Six cables, one of 8 mm, one of 6 mm and four of 4 mm, run beneath a machine from the electrical bay on one side, five to the other side and one to the middle, and need a tray that guards them from a fork truck's tines. The run is made as two equal halves that meet at the machine's middle; in each half the cables come down through a 40 mm hole centred 1150 mm from the middle, in a steel floor whose underside is 145 mm above the ground. Tines pass below with their tops at up to 110 mm height, the lip of the machine's skirt begins 1255 mm out, and 120 halves are needed a year. Between the two bays, floor joists 40 mm wide cross over the run every 250 mm, with their undersides 150 mm above the ground.

The tray has 35 mm between the tines and the bay's floor. I fold a U from 1.5 mm DC01, 25 mm high and open at the top, so its bottom stays 10 mm clear of a tine at its highest. The steel floor closes it at the ends. In between the top is open, but the joists cross 5 mm above it, so the cables are drawn through beneath them, not laid in; in the 210 mm gaps between joists a hand can guide them or lead one out.

The six cables side by side take 30 mm. The duct is 60 mm wide outside and 57 inside, so they can lie in one layer with room to pull a plug lead through. Each half is 1180 mm long, 10 mm past the far edge of the cable hole. Both ends are plain and square, so that the halves butt and can be welded. Two bends and no holes make it a short job on the laser and the brake.

The model, in CadQuery:

```python
"""Cross duct."""

import cadquery as cq

T = 1.5
Z_BASE = 145
CROSS_DUCT = (60, 1180, 25)

w, length, h = CROSS_DUCT

channel = (
    cq.Workplane("XY", origin=(0, 0, Z_BASE - h))
    .box(w, length, h, centered=(True, False, False))
    .faces("<Z").edges("|Y").fillet(2 * T)
)
inside = (
    cq.Workplane("XY", origin=(0, 0, Z_BASE - h + T))
    .box(w - 2 * T, length, h - T, centered=(True, False, False))
    .faces("<Z").edges("|Y").fillet(T)
)

result = channel.cut(inside)
```
